When a robot's elbow overruns its travel, a steel boss on the upper link meets a rubber buffer, and this block holds that buffer on the forearm's housing. Take the elbow axis as zero, with heights along it from the line of the fixing threads. The housing offers two flats 155 mm from the axis, one facing straight back and one 45° further up, each with two M12 threads 52 apart and 23 deep. It is cast aluminium; the flats are about 82 wide and 25 high, and between them it is round. The buffer, 40 x 40 with an M8 stud 14 long, must sit 215 behind the axis, 57.5 above it and 30 along it, facing down. The link sweeps past at 58 along the axis, and its other boss passes 260 from the axis. A cover lies 13 below the threads. The drive's peak of 11 kN m, with 2.5 from the empty arm's weight, gives 63 kN at the buffer. One per robot, ten robots a year.

The blow tries to turn the block off the housing, so it straddles the corner between both flats and is held by four M12. The housing is round there, so the block tips about the upper edge of the rear flat, 41 mm above its middle. About that edge the load gives 63 kN x 60 mm = 3.8 kN m. The two screws on the rear flat, 15 and 67 mm away and preloaded to 65 kN each, hold 65 x 0.082 = 5.3 kN m before the joint opens.

The moment passes through the rear foot and bends it. A foot 32 thick and only 24 high, to suit the flats, would bend at 3.8 kN m / 4100 mm³ = 930 N/mm². So feet and web are 62 high, and the foot bends at 3.8 kN m / 10600 mm³ = 360 N/mm². That is still too much for 6061-T6, which yields at 275, so the block is of 42CrMo4, quenched and tempered to yield at 550. The screw heads press it at 65 kN / 111 mm² = 580 N/mm², where steel of this strength bears about 700. The block weighs 6.2 kg, and is painted against rust, but not under its feet and the screw heads.

Ten a year are milled from block that is bought quenched and tempered. The feet are 32 thick, spot-faced to leave 30 under the heads, so an M12 x 50 has 20 mm of thread. These holes are made with the block tilted.

Feet and web reach from 12 below the line of the threads to 50 above it, which stays clear of the link at 58 and puts metal behind the whole buffer. The boss that meets the buffer is 40 across, and passes the lower corner of the rear foot by 4. The corner beside the buffer is rounded at 8, and ends at the buffer's edge; at 12 it would run 4 under it. The M8 thread is 16 deep. Four M6 threads in the top take button screws. How the corners take the actual blow is still to be tested, and how the buffer fares when it swells against the foot, 8 mm beside it. So is the twist: the buffer sits 30 from the line of the screws, which adds 63 x 0.030 = 1.9 kN m that the sums above leave out. They also leave out the slide, which the same test must show: the 63 kN pushes the block up along the rear flat, where two screws grip with only 130 x 0.15 = 20 kN. The other 43 kN pull at 45° on the upper pair, and take 43 / 0.71 = 61 kN of its 130 kN preload.

CAD program (build123d, mm):

```python
"""Rear stop block, of 42CrMo4 quenched and tempered. The elbow axis is Z, with X to the front and Y up; the line of the fixing threads lies at z = 138."""

import math
from collections import namedtuple
from build123d import *

X, Y, Z = Vector(1, 0, 0), Vector(0, 1, 0), Vector(0, 0, 1)


def polar(r, angle, centre=(0, 0)):
    return centre[0] + r * math.cos(math.radians(angle)), centre[1] + r * math.sin(math.radians(angle))


def facing(origin, normal, x_dir=None):
    """A plane that looks along normal."""
    return Plane(origin, x_dir=x_dir or (Y if abs(Vector(normal).X) > 0.9 else X), z_dir=normal)


def up(z, x=0, y=0):
    return facing((x, y, z), Z)


PITCH = {3: 0.5, 4: 0.7, 5: 0.8, 6: 1, 8: 1.25, 10: 1.5, 12: 1.75, 14: 1.5, 16: 2, 24: 3, 40: 1.5}  # M14 and M40 are fine threads
CLEAR = {3: 3.4, 4: 4.5, 5: 5.5, 6: 6.6, 8: 9, 10: 11, 12: 13.5, 16: 17.5, 24: 26}
HEAD_ROOM = {4: 8, 5: 12, 6: 14, 8: 15, 10: 18, 12: 20, 16: 28, 24: 48}
LEAD_IN = 0.5
Feature = namedtuple("Feature", "kind plane spots d depth through head above outline", defaults=(False, 0, 0, None))


def tapped(plane, spots, m, depth, through=False):
    return Feature("tap", plane, spots, m, depth, through)


def clearance(plane, spots, m, depth, sunk=0):
    """Holes for screws whose heads bear on the plane; sunk: the height of their counterbore or spot face."""
    return Feature("drill", plane, spots, CLEAR[m], depth, True, HEAD_ROOM[m] if sunk else 0, sunk)


STOP_REACH = {"rear": 215, "front": 280}
STOP_FACE = 57.5
STOP_FLAT, STOP_ANGLE, STOP_Z, STOP_BOLTS = 155, {"rear": 157.5, "front": 22.5}, (126, 150, 188), [(-26, 0), (26, 0)]  # STOP_Z: the block's underside, the top of the housing's flats, and the block's top
STOP_TIP = {"rear": [(-178, 182), (-150, 168)], "front": [(205, 200), (176, 184)]}
STOP_SEATS = {end: (a - 22.5, a + 22.5) for end, a in STOP_ANGLE.items()}  # each block straddles two flats of the housing, with two screws in each
STOP_FOOT = (40, 32)
STOP_HEADS = {"rear": [polar(26 * k, 245, (-179, 160)) for k in range(4)], "front": [polar(31 * k, 304, (210, 165)) for k in range(4)]}
BUFFER_Z = 168


def stop_plane(angle, reach):
    way = Vector(*polar(1, angle))
    return Plane(way * reach + Z * (STOP_Z[0] + STOP_Z[1]) / 2, x_dir=Z.cross(way), z_dir=way)


def stop_cuts(end):
    side = 1 if end == "front" else -1
    return dict(**{f"bolts {k + 1}": clearance(stop_plane(a, STOP_FLAT + 30), STOP_BOLTS, 12, 30, 160) for k, a in enumerate(STOP_SEATS[end])},
                heads=tapped(up(STOP_Z[2]), STOP_HEADS[end], 6, 13),
                buffer=tapped(facing((side * STOP_REACH[end], STOP_FACE, BUFFER_Z), -Y), [(0, 0)], 8, 16))


def outline(corners):
    """A face from corners (x, y, radius), or a disc from (x, y, diameter)."""
    if not isinstance(corners, list):
        return Face(Wire.make_circle(corners[2] / 2, Plane((corners[0], corners[1], 0))))
    points, edges, ends = [Vector(*c[:2]) for c in corners], [], []
    for k, p in enumerate(points):
        r = corners[k][2] if len(corners[k]) > 2 else 0
        a, b = (points[k - 1] - p).normalized(), (points[(k + 1) % len(points)] - p).normalized()
        half = math.radians(a.get_angle(b)) / 2
        ends.append((p + a * (r / math.tan(half)), p + (a + b).normalized() * (r / math.sin(half) - r), p + b * (r / math.tan(half))) if r else (p, None, p))
    for k, (start, middle, end) in enumerate(ends):
        if (start - ends[k - 1][2]).length > 1e-6:
            edges.append(Edge.make_line(ends[k - 1][2], start))
        if middle is not None:
            edges.append(Edge.make_three_point_arc(start, middle, end))
    return Face(Wire(edges))


def prism(face, z0, z1, on=Plane.XY):
    return Solid.extrude(on * face.moved(Pos(0, 0, z0)), on.z_dir * (z1 - z0))


def turned(profile, on=Plane.XY):
    """A solid of revolution about the plane's normal, from corners (radius, z)."""
    return on * Solid.revolve(Plane.XZ * outline(profile), 360, Axis.Z)


def cutters(f):
    """The room that a machined feature leaves."""
    if f.outline:
        return [prism(outline(f.outline), 0, f.above, f.plane)]
    if f.kind == "groove":
        way = Edge.make_three_point_arc(*f.spots) if len(f.spots) == 3 else Edge.make_line(*f.spots)
        return [prism(Face(Wire([way]).offset_2d(f.d / 2)), -f.depth, 1, f.plane)]
    r, past = f.d / 2, 1 if f.through else 0
    wall = [(r, max(f.above, 0.01 if f.head else 1)), (r, -f.depth - past), (0, -f.depth - past)]
    if f.kind == "tap" and not f.through:
        core, floor = r - PITCH[f.d] / 2, -f.depth - 2 * PITCH[f.d]
        wall[-1:] = [(core, -f.depth), (core, floor), (0, floor)]
    elif f.kind == "cone":
        wall[-1] = (0, -f.depth - 0.3 * f.d)
    elif f.kind == "sink":
        wall[:1] = [(f.head / 2, 1), (f.head / 2, 0), (r, r - f.head / 2)]
    elif f.head:
        wall[:1] = [(f.head / 2, f.above), (f.head / 2, 0), (r, 0)]
    elif f.kind == "bore" and not f.through:
        wall[:1] = [(r + LEAD_IN, 1), (r + LEAD_IN, 0), (r, -LEAD_IN)]
    return [turned([(0, wall[0][1]), *wall], Plane(f.plane.from_local_coords((*p, 0)), f.plane.x_dir, f.plane.z_dir)) for p in f.spots]


def machine(cuts):
    """Cuts the features out of the part that is being built."""
    for feature in cuts.values():
        add(cutters(feature), mode=Mode.SUBTRACT, clean=False)


def stop_outline(end):
    """The block's two feet, and the web on them that carries the buffer."""
    side, (half, thick) = 1 if end == "front" else -1, STOP_FOOT
    low, high = STOP_SEATS[end][::side]
    on_flat = lambda angle, out, along: polar(along, angle + 90 * side, polar(STOP_FLAT + out, angle))
    tip = [(side * (STOP_REACH[end] + 24), STOP_FACE, 4), *[(*p, 6) for p in STOP_TIP[end]]]
    web = [(*on_flat(low, 0, -half), 0), (*on_flat(low, thick, -half), 3), (side * (STOP_FLAT + thick), STOP_FACE, 8), *tip,  # this corner's round ends at the buffer's edge
           (*on_flat(high, thick, 2), 12), (*on_flat(high, thick, half), 3), (*on_flat(high, 0, half), 0), (*polar(STOP_FLAT / math.cos(math.radians(high - low) / 2), STOP_ANGLE[end]), 12)]
    return web


end = "rear"

with BuildPart() as stop:
    add(prism(outline(stop_outline(end)), *STOP_Z[::2]))
    machine(stop_cuts(end))

result = stop.part
```
